Food and groceries ride in a box that is lifted out of the robot for washing. It carries 25 kg, and jolts of three times that.

Origin: on the bay's floor, at the box's middle; x across, y rearward, mm.
- The opening above it is clear from x = -223 to 223 and from y = -235 to 232.
- The lid's drive passes over the box's sides 282 mm above the floor.
- The floor is 3 mm sheet with 13 mm holes at (±160, ±120) and (0, 0). Nothing may stick out below it. Under the box, screw heads stand 2.75 mm up from it at (±75, 30.5) and (±80, 160).
- A 420 mm square pizza box must lie flat on the bottom.
- A loose upright divider, 3 mm thick, stands along y in the middle when wanted. It is 435 mm long at its foot.

Hot food, detergent, frost to -30 °C. 1,000 a year.

Polypropylene withstands detergent and hot food, and moulding gives box, feet and divider slots in one piece. Its toughness at -30 °C depends on the grade and is to be tested.

The outside is 440 x 452 mm at the rim, which leaves 3 mm at each side of the opening, and 278 mm high. On 3 mm feet it stays just under the lid's drive and, when empty, 0.25 mm above the screw heads. Walls are 2.6 mm with 1° of draft, so the bottom measures 425 x 437 mm inside and the pizza box lies flat.

Two pairs of ribs hold the divider's ends. They stand 422 mm apart, clear of the pizza box, and their slot widens upward to guide the sheet in.

Each foot is a ring round a 12 mm pin that drops into a floor hole and ends within the sheet. At 3 x 245 N a foot carries 184 N if the feet alone hold the load. But the bottom is thin: a 1 mm strip of it, held fast at the two screw heads 150 mm apart, bends by 0.0013 x 150⁴ / (384 x 1300 x 1.46) = 0.9 mm under 25 kg and by 2.7 mm in a jolt. So it comes down on the heads and the floor, which share the load. Two 25 mm finger holes in each end wall, 28 mm below the rim, serve for lifting. The mould is fed at the floor's middle, and the stub left there is cut to 2.5 mm. When the bottom is pressed down to the floor, the stub enters the centre hole and ends 0.5 mm above the sheet's underside. One as long as the feet's pins, 5.6 mm, would stick out 2.6 mm below the sheet, and nothing may.

The model, in build123d:

```python
"""Cargo box. Here z = 0 is the underside of its bottom, 3 mm above the bay's floor."""

import math
from functools import cache
from build123d import *

BOX_SIZE = (440, 452, 278)
BOX_DRAFT = 1
BOX_WALL = 2.6
BOX_PAD = 3
BOX_FEET = [(x, y) for x in (-160, 160) for y in (-120, 120)]
BOX_PIN, PIZZA, FINGER_D, FINGER_HOLES = BOX_PAD + 2.6, 420, 25, [(x, BOX_SIZE[2] - 28) for x in (-55, 55)]
Y = Vector(0, 1, 0)
Z = Vector(0, 0, 1)
CUT, KEEP = Mode.SUBTRACT, Mode.INTERSECT


def rect(a0, a1, b0, b1, r=0):
    return [(a0, b0, r), (a1, b0, r), (a1, b1, r), (a0, b1, r)]


def centred(a, b, length, height, r=0):
    return rect(a - length / 2, a + length / 2, b - height / 2, b + height / 2, r)


def sketch(axis, at, corners):
    """A face square to axis, through corners (a, b) or (a, b, radius); a and b are the other two of x, y, z."""
    plane = {"x": Plane.YZ, "y": Plane.ZX, "z": Plane.XY}[axis].offset(at)
    flat = [((c[1], c[0]) if axis == "y" else c[:2], c[2] if len(c) > 2 else 0) for c in corners]
    if sum(p[0] * q[1] - p[1] * q[0] for (p, _), (q, _) in zip(flat, flat[1:] + flat[:1])) < 0:
        flat.reverse()
    with BuildSketch(plane) as face:
        Polygon(*[p for p, _ in flat], align=None)
        for radius in sorted({r for _, r in flat if r}):
            fillet([v for v in face.vertices() if any(r == radius and math.dist(p, (v.X, v.Y)) < 1e-6 for p, r in flat)], radius)
    return face.sketch


def pins(points, way, d, length, end_d=None, mode=Mode.ADD):
    """A round boss from each point along way; with end_d it is drafted."""
    planes = [Plane(p, z_dir=way) for p in points]
    add([Solid.make_cone(d / 2, end_d / 2, length, p) if end_d else Solid.make_cylinder(d / 2, length, p) for p in planes], mode=mode)


def holes(points, way, d, depth, end_d=None):
    pins(points, way, d, depth, end_d, CUT)


def on(axis, at, pairs):
    """Pairs of the other two coordinates, as points on the plane axis = at."""
    return [{"x": (at, a, b), "y": (a, at, b), "z": (a, b, at)}[axis] for a, b in pairs]


def box_body(depth):
    width, length, height = BOX_SIZE
    flare = math.tan(math.radians(BOX_DRAFT))
    plan = lambda z: sketch("z", z, centred(0, 0, width - 2 * (depth + flare * (height - z)), length - 2 * (depth + flare * (height - z)), 18 - depth))
    with BuildPart() as body:
        loft([plan(depth), plan(height + depth)])
        fillet(body.faces().sort_by(Axis.Z)[0].edges(), 6 - depth)
    return body.part


DIVIDER_T = 3


@cache
def make_cargo_box(drilled=True):
    with BuildPart() as box:
        add(box_body(0))
        add(box_body(BOX_WALL), mode=CUT)
        with BuildPart(mode=Mode.PRIVATE) as ribs:  # two pairs that hold the divider
            for a, b in ((1, 1), (1, -1), (-1, 1), (-1, -1)):
                rib = lambda z, y, near, far: sketch("z", z, [(a * near, b * y), (a * near, b * 230), (a * far, b * 230), (a * far, b * y)])
                loft([rib(1, PIZZA / 2 + 1, DIVIDER_T / 2 + 0.3, 5.2), rib(91, PIZZA / 2 + 3, DIVIDER_T / 2 + 1.3, 4.2)])
            add(box_body(1.3), mode=KEEP)
        add(ribs.part)
        pins(on("z", 0, BOX_FEET), -Z, 21, BOX_PAD, 20)
        holes(on("z", 0, BOX_FEET), -Z, 16.6, BOX_PAD, 17)
        pins(on("z", 0, BOX_FEET), -Z, 12, BOX_PIN, 11)
        holes(on("z", -BOX_PIN, BOX_FEET), Z, 7.8, BOX_PIN, 7.4)
        pins([(0, 0, 0)], -Z, 5, 2.5, 4.8)  # the sprue's stub, cut to end within the floor's sheet when the bottom is pressed down to it
        if drilled:
            holes(on("y", -BOX_SIZE[1], FINGER_HOLES), Y, FINGER_D, 2 * BOX_SIZE[1])
    return box.part


result = make_cargo_box()
```
